Design the rigid sleeve inside a small free roller that overhangs from one side of a bracket. Taking the bracket's middle plane as zero, one bearing, 28 mm outside, fills 5.5 to 12.5 mm and another, 24 mm outside, fills 18 to 24 mm. The bracket's face is at 2.7 mm and must not be touched. A soft tread is moulded over the sleeve; its outside shrinks from 18.4 mm radius at 3.7 mm to 15.7 mm at 26.5 mm, and it should be at least 2 mm thick between its grooves. With the wheel's load at the roller's tip, the outer bearing presses on the sleeve with 1,350 N. The yearly number is 36,000.

The two bearings and the tapering tread leave a wall of only about 2 mm, so I choose glass-filled PA6, injection moulded. The outer bearing's pressure is 1,350 / (24 × 6) = 9.4 MPa, which it carries easily.

Each bearing goes in from its own end and stops on a shoulder: at 12.5 mm, 1.3 mm high, and at 18 mm, 1.1 mm high. Between them the bore tapers, and the mould's two pins meet at the second shoulder. Both seats are bored 0.09 mm under the bearing's size.

The wall is 1.75 to 1.95 mm round the larger bearing. Toward the bracket it thins to about 1.2 mm before the lead-in, behind a step 0.6 mm high. The tread hooks over this step and over the sleeve's far end at 24.6 mm, so it is held by shape as well as by its bond. The near end stops at 3.7 mm, 1 mm off the bracket.

The part in CadQuery (millimetres):

```python
"""A small core."""

import cadquery as cq

LEAD = 0.4  # lead-in chamfer of bores and shaft ends
BEARINGS = {"608": (8, 22, 7, 12.5), "3002": (15, 32, 13, 20.4), "6001": (12, 28, 8, 17.1), "6003": (17, 35, 10, 22.8), "6901": (12, 24, 6, 15.8), "6902": (15, 28, 7, 19.2)}
A_START = 3.7
A_SMALL_BEARING = "6901"
A_ROOT_BEARING = "6902"  # the larger bearing, next to the bracket
A_SMALL_SEATS = (5.5, 18)
A_CORE_START = 5
A_CROWN_Z = 8
A_SMALL_CORE_END = 24.6
A_ROOT_SEAT_END = A_SMALL_SEATS[0] + BEARINGS[A_ROOT_BEARING][2]
A_SMALL_SKIN = [(15.1, A_START), (15.2, A_CORE_START), (15.8, A_CORE_START), (15.9, A_CROWN_Z), (15.7, A_ROOT_SEAT_END), (14.1, A_SMALL_SEATS[1]), (13.8, A_SMALL_CORE_END)]
CORE_PRESS = 0.09


def turned(points):
    """The solid that a half section (radius, z) sweeps about z."""
    return cq.Workplane("XZ").polyline(points).close().revolve(360, (0, 0), (0, 1))


def core_seat(bearing):
    """Radius and width of a bearing's seat in a core."""
    return (BEARINGS[bearing][1] - CORE_PRESS) / 2, BEARINGS[bearing][2]


def a_small_bore():
    root_r, (r, width), far = core_seat(A_ROOT_BEARING)[0], core_seat(A_SMALL_BEARING), A_SMALL_SEATS[1]
    return ([(r - 1.1, far), (root_r - 1.3, A_ROOT_SEAT_END), (root_r, A_ROOT_SEAT_END), (root_r, A_START + LEAD), (root_r + LEAD, A_START)],
            [(r, far), (r, far + width), (r + LEAD, A_SMALL_CORE_END)])


near, far = a_small_bore()

result = turned([*A_SMALL_SKIN, *far[::-1], *near])
```
